Design the servo's bottom closure; it also holds the control board and lets the lead out. Measure z from its underside and x from its middle.

- Case above: 40.5 × 20 mm outside, 38.2 × 17.7 mm inside, bottom face at z = 4.7. Its screw posts, 2 mm in radius, fill the inner corners down to that face. A gasket of 0.5 × 0.96 mm goes between.
- Four 2 mm screws on 35 × 14.4 mm, heads 4.6 mm wide and 1.6 mm high, each with a 1.9 × 0.6 O-ring. No head may stand below the underside.
- Motor, 16 mm, at x = -10.25: can ends at z = 5.2, end cap (14.6 mm) at z = 3, rear bearing boss (5 mm) at z = 1.8. Two solder tags at x = -7.25, y = ±5 reach down to z = 1.4.
- Board 17 × 17.2 × 1 mm centred at x = 6.75, underside z = 6.4, with 1.5 mm holes at x = 13.35, y = ±6.8.
- Rubber grommet through the +x end wall: 5.7 mm wide at its foot, z = 0.85, sides leaning out 3°.

It sits in mud and puddles. Yearly need: 200,000.

The cover is a shallow tray in glass-filled nylon, moulded with its core from above. Its floor is 1.1 mm thick.

A lip 1.9 mm high locates it in the case and carries the board along the cover's two long sides at z = 6.4. Two posts with 1.2 mm pegs fix the board's place for bonding. Outside the lip runs a 0.7 mm gasket groove, which closes to 0.75 mm high and squeezes the gasket 22%.

The corners are notched 1.8 mm deep, so the 1.6 mm heads stay inside the outline. Above each head a 0.45 mm deep gland squeezes the 0.6 mm ring by 25%, while the washer seats on plastic round it.

A low pad ends 0.3 mm short of the motor's rear boss: should the motor come loose, it can't drop further. The grommet's notch is 5.2 mm wide at its foot and opens upward with leaning sides, so the rubber wedges as it is pushed down.

CAD program (FreeCAD, mm):

```python
"""Bottom cover."""

from math import cos, radians, tan

import FreeCAD as App
import Part
from FreeCAD import Vector

LENGTH, WIDTH, CORNER_R = 40.5, 20, 1
DRAFT = 0.6
WALL = 1.1
INSIDE_R = 0.4
LOWER_SEAM_Z = 4.5
FOOT_R = 0.5
NOTCH_H, NOTCH_D, NOTCH_L = 1.8, 4.8, 3.4  # counterbores for the screw heads, open at the corners
ROOM_L, ROOM_W, ROOM_R = 38.2, 17.7, 0.65
LIP_PLAY = 0.1
COVER_LIP_T = 0.85
COVER_LIP_H = 1.9
LEAD_IN = 0.2
GROOVE_W, GROOVE_H, SEAM_GAP = 0.7, 0.75, 0.2
SCREW_PITCH_X = 35
SCREW_PITCH_Y = 14.4
POST_R = 2
POST_PLAY = 0.3
SCREW_CLEAR_D = 2.3
SCREW_GLAND_D = 3.4
SCREW_GLAND_H = 0.45
OUTPUT_X, OUTPUT_CENTRES, PIN_CENTRES = 9.75, 11, 9
CENTRE_X = OUTPUT_X - OUTPUT_CENTRES
MOTOR_X = CENTRE_X - PIN_CENTRES
END_PLAY, THRUST_PLAY = 0.1, 0.15  # taken off the web over the corner notches, and added round the motor's can
SHUT_OFF = 3
MOTOR_D = 16
MOTOR_CAN_L = 14.8
MOTOR_L = 17
MOTOR_Z = 20
MOTOR_BOSS_D = 5
MOTOR_BOSS_H = 1.2
MOTOR_PAD_GAP = 0.3
SLIP = 0.1
BOARD_X = 6.75
BOARD_Z = LOWER_SEAM_Z + COVER_LIP_H
PEG_D = 1.2
PEG_H = 1.4
PEG_POST_D = 2.4
PEG_HOLES = [(6.6, -6.8), (6.6, 6.8)]
GROMMET_W = 5.2


def prism(outline, z, height):
    """A closed outline raised from height z."""
    return Part.Face(outline.translated(Vector(0, 0, z))).extrude(Vector(0, 0, height))


def drafted(lower, z, upper, top):
    """A straight-sided solid from one outline at height z to another at the top."""
    return Part.makeLoft([lower.translated(Vector(0, 0, z)), upper.translated(Vector(0, 0, top))], True, True)


def four_corners(shape):
    """A shape in the +x +y corner and its mirror images in the other three."""
    right = [shape, shape.mirror(Vector(0, 0, 0), Vector(0, 1, 0))]
    return right + [s.mirror(Vector(0, 0, 0), Vector(1, 0, 0)) for s in right]


def screw_cylinders(radius, height, z=0):
    """Upright cylinders at the four screws."""
    return four_corners(Part.makeCylinder(radius, height, Vector(SCREW_PITCH_X / 2, SCREW_PITCH_Y / 2, z)))


def rounded_rectangle(length, width, radius):
    x, y = length / 2 - radius, width / 2 - radius
    arcs = [
        Part.makeCircle(radius, Vector(cx, cy, 0), Vector(0, 0, 1), start, start + 90)
        for cx, cy, start in ((x, y, 0), (-x, y, 90), (-x, -y, 180), (x, -y, 270))
    ]
    edges = []
    for arc, following in zip(arcs, arcs[1:] + arcs[:1]):
        edges += [arc, Part.makeLine(arc.Vertexes[-1].Point, following.Vertexes[0].Point)]
    return Part.Wire(edges)


def room_outline(grow=0.0, posts=0.0):
    """The inside of the case walls, grown all round, less four screw posts of that radius."""
    if not posts:
        return rounded_rectangle(ROOM_L + 2 * grow, ROOM_W + 2 * grow, max(ROOM_R + grow, 0.2))
    x, y = ROOM_L / 2 + grow, ROOM_W / 2 + grow
    mid = posts * cos(radians(45))
    corners = []
    for sx, sy in ((1, 1), (-1, 1), (-1, -1), (1, -1)):
        cx, cy = sx * SCREW_PITCH_X / 2, sy * SCREW_PITCH_Y / 2
        corner = [
            Vector(sx * x, cy - sy * posts, 0),
            Vector(cx, cy - sy * posts, 0),
            Vector(cx - sx * mid, cy - sy * mid, 0),
            Vector(cx - sx * posts, cy, 0),
            Vector(cx - sx * posts, sy * y, 0),
        ]
        if sx * sy < 0:
            corner.reverse()
        corners.append(corner)
    edges = []
    for corner, following in zip(corners, corners[1:] + corners[:1]):
        a, b, c, d, e = corner
        edges += [
            Part.makeLine(a, b),
            Part.Arc(b, c, d).toShape(),
            Part.makeLine(d, e),
            Part.makeLine(e, following[0]),
        ]
    return Part.Wire(edges)


def seam_lip(z, height, posts):
    """The locating lip on a seam's lower part, before it is hollowed; at the corners it leaves pads for the upper part's screw posts."""
    lip = prism(room_outline(-LIP_PLAY, posts=posts + POST_PLAY), z, height)
    lip = lip.makeChamfer(LEAD_IN, [e for e in lip.Edges if e.CenterOfMass.z > z + height - 0.01])
    return lip.fuse(prism(room_outline(-LIP_PLAY), z, SEAM_GAP)).removeSplitter()


def seam_groove(z):
    """The gasket's groove round the foot of the lip, up to the upper part's face."""
    bottom = z + SEAM_GAP - GROOVE_H
    groove = prism(room_outline(GROOVE_W - LIP_PLAY), bottom, GROOVE_H)
    return groove.cut(prism(room_outline(-LIP_PLAY), bottom, GROOVE_H))


def grommet_neck():
    """The notch in the cover's end wall, seen from outside; its sides lean out and wedge the grommet."""
    half = GROMMET_W / 2
    lean = (BOARD_Z - WALL) * tan(radians(SHUT_OFF))
    x = LENGTH / 2 - 3 * WALL
    outline = Part.makePolygon([
        Vector(x, -half, WALL),
        Vector(x, half, WALL),
        Vector(x, half + lean, BOARD_Z),
        Vector(x, -half - lean, BOARD_Z),
        Vector(x, -half, WALL),
    ])
    neck = Part.Face(outline).extrude(Vector(6 * WALL, 0, 0))
    lower = [e for e in neck.Edges if e.BoundBox.XLength > WALL and e.CenterOfMass.z < WALL + 0.01]
    return neck.makeFillet(CORNER_R, lower)


inset = LOWER_SEAM_Z * tan(radians(DRAFT))
cover = drafted(
    rounded_rectangle(LENGTH - 2 * inset, WIDTH - 2 * inset, CORNER_R - inset), 0,
    rounded_rectangle(LENGTH, WIDTH, CORNER_R), LOWER_SEAM_Z,
)
cover = cover.makeFillet(FOOT_R, [e for e in cover.Edges if e.CenterOfMass.z < 0.01])
cover = cover.fuse(seam_lip(LOWER_SEAM_Z, COVER_LIP_H, POST_R)).removeSplitter()
cover = cover.cut(seam_groove(LOWER_SEAM_Z))

# Tray, stepped in over the corner notches and relieved for the motor's can
step_z = NOTCH_H + WALL - END_PLAY
inset = (BOARD_Z - step_z) * tan(radians(DRAFT))
cover = cover.cut(drafted(
    room_outline(-LIP_PLAY - COVER_LIP_T - inset, posts=POST_R + inset), step_z,
    room_outline(-LIP_PLAY - COVER_LIP_T, posts=POST_R), BOARD_Z,
))
tray_l, tray_w = ROOM_L - 2 * WALL, ROOM_W - 2 * WALL
tray = Part.makeBox(tray_l, tray_w, step_z - WALL, Vector(-tray_l / 2, -tray_w / 2, WALL))
tray = tray.cut(screw_cylinders(NOTCH_D / 2 + COVER_LIP_T, step_z, WALL / 2))
tray = tray.makeFillet(INSIDE_R + END_PLAY, [e for e in tray.Edges if e.BoundBox.ZLength > 1])
tray = tray.makeFillet(INSIDE_R, [e for e in tray.Edges if e.CenterOfMass.z < WALL + 0.01])
cover = cover.cut(tray)
can_z = MOTOR_Z - MOTOR_CAN_L - MOTOR_PAD_GAP
cover = cover.cut(Part.makeCylinder(MOTOR_D / 2 + THRUST_PLAY, COVER_LIP_H, Vector(MOTOR_X, 0, can_z)))

# Corner notches, O-ring glands and screw holes
notch = Part.makeCylinder(NOTCH_D / 2, NOTCH_H, Vector(SCREW_PITCH_X / 2, SCREW_PITCH_Y / 2, 0))
notch = notch.fuse(
    Part.makeBox(2 * NOTCH_L, 2 * NOTCH_L, NOTCH_H, Vector(LENGTH / 2 - NOTCH_L, WIDTH / 2 - NOTCH_L, 0))
).removeSplitter()
cover = cover.cut(four_corners(notch))
cover = cover.cut(screw_cylinders(SCREW_GLAND_D / 2, NOTCH_H + SCREW_GLAND_H))
cover = cover.cut(screw_cylinders(SCREW_CLEAR_D / 2, BOARD_Z))

# Pad behind the motor's rear bearing
pad_h = MOTOR_Z - MOTOR_L - MOTOR_BOSS_H - WALL - MOTOR_PAD_GAP
cover = cover.fuse(Part.makeCylinder(MOTOR_BOSS_D / 2, pad_h, Vector(MOTOR_X, 0, WALL))).removeSplitter()
cover = cover.cut(Part.makeCylinder(MOTOR_BOSS_D / 2 - 0.8, MOTOR_L, Vector(MOTOR_X, 0, WALL)))

# Posts and pegs for the board, and the grommet's notch
height = BOARD_Z - WALL
pegs = []
for x, y in PEG_HOLES:
    pegs.append(Part.makeCone(
        PEG_POST_D / 2 + height * tan(radians(DRAFT)), PEG_POST_D / 2, height, Vector(BOARD_X + x, -y, WALL)
    ))
    pegs.append(Part.makeCone(PEG_D / 2, PEG_D / 2 - SLIP, PEG_H, Vector(BOARD_X + x, -y, BOARD_Z)))
cover = cover.multiFuse(pegs).removeSplitter()
cover = cover.cut(grommet_neck())

result = cover.removeSplitter()
Part.show(result)
```
